Two 30 x 55 x 13 mm angular contact bearings stand back to back on a spindle, 81 mm apart, and a lock nut clamps their inner rings through this part. The spindle is 30 mm at the bearings and 29.6 mm between them. The inner rings may be touched up to 37 mm diameter. A sleeve with a 50 mm bore, also 81 mm long, parts the outer rings and stays as it is made. The pair needs about 300 N of preload at up to 1,500 rpm, sealed from dirt, and 150 sets are built a year.

The difference in length between this spacer and the outer sleeve, together with how far the bearings' rings are out of flush, sets the preload, so its length is the one size that matters. It is turned from C45 tube with spare length, then ground to suit the sleeve and the two bearings it is paired with: to the sleeve's length, less what the two inner rings stand out towards the spacer when each bearing is measured under 300 N with its inner ring pressed on a plug ground to the spindle's size. The press fit swells the ring, so bearings measured loose would end at more than twice the preload. Grinding to suit is cheaper at this volume than holding both to a few microns, which would still leave the bearings' own error.

The bore is 30.1 mm: it slides over the spindle by hand and leaves centring to the bearings. The outside is 37 mm, the full width allowed on the inner rings, which gives a stiff wall of 3.45 mm and stays 6.5 mm clear of the outer sleeve. Both ends are chamfered 0.5 mm inside and out, so no burr can hold a ring off its face.

CAD program (FreeCAD, mm):

```python
"""Spindle spacer."""

import FreeCAD as App
import Part
from FreeCAD import Vector

EDGE = 0.5
BEARING_W = 13
ABUTMENT_D = 37
INPUT_AT, INPUT_GAP, SPACER_BORE = 1, 14, 30.1
RIB_AT = INPUT_AT + BEARING_W
ROOM_AT = RIB_AT + INPUT_GAP + BEARING_W
QUILL_AT = ROOM_AT + 1
QUILL_L = 192
COVER_SPIGOT = 3
SPINDLE_AT = 48
THREAD_AT = 64
THREAD_L = 12
JOURNAL_AT = THREAD_AT + THREAD_L  # the first bearing starts where the spindle's thread for the lock nut ends
COLLAR_AT = QUILL_AT + QUILL_L - COVER_SPIGOT - SPINDLE_AT
SPACER_L = COLLAR_AT - JOURNAL_AT - 2 * BEARING_W


def rim(d, start, end, edge=EDGE):
    """A diameter with a chamfer at each end; a negative edge opens a bore."""
    return [(d - 2 * edge, start), (d, start + abs(edge)), (d, end - abs(edge)), (d - 2 * edge, end)]


def half_section(outside, bore=None):
    """The face to revolve: between an outside and a bore, or the axis."""
    bore = bore or [(0, outside[0][1]), (0, outside[-1][1])]
    points = [Vector(d / 2, 0, z) for d, z in outside + bore[::-1]]
    return Part.Face(Part.makePolygon(points + points[:1]))


bore = SPACER_BORE
d = ABUTMENT_D
length = SPACER_L

section = half_section(rim(d, 0, length), rim(bore, 0, length, -EDGE))

result = section.revolve(Vector(0, 0, 0), Vector(0, 0, 1), 360)
Part.show(result)
```
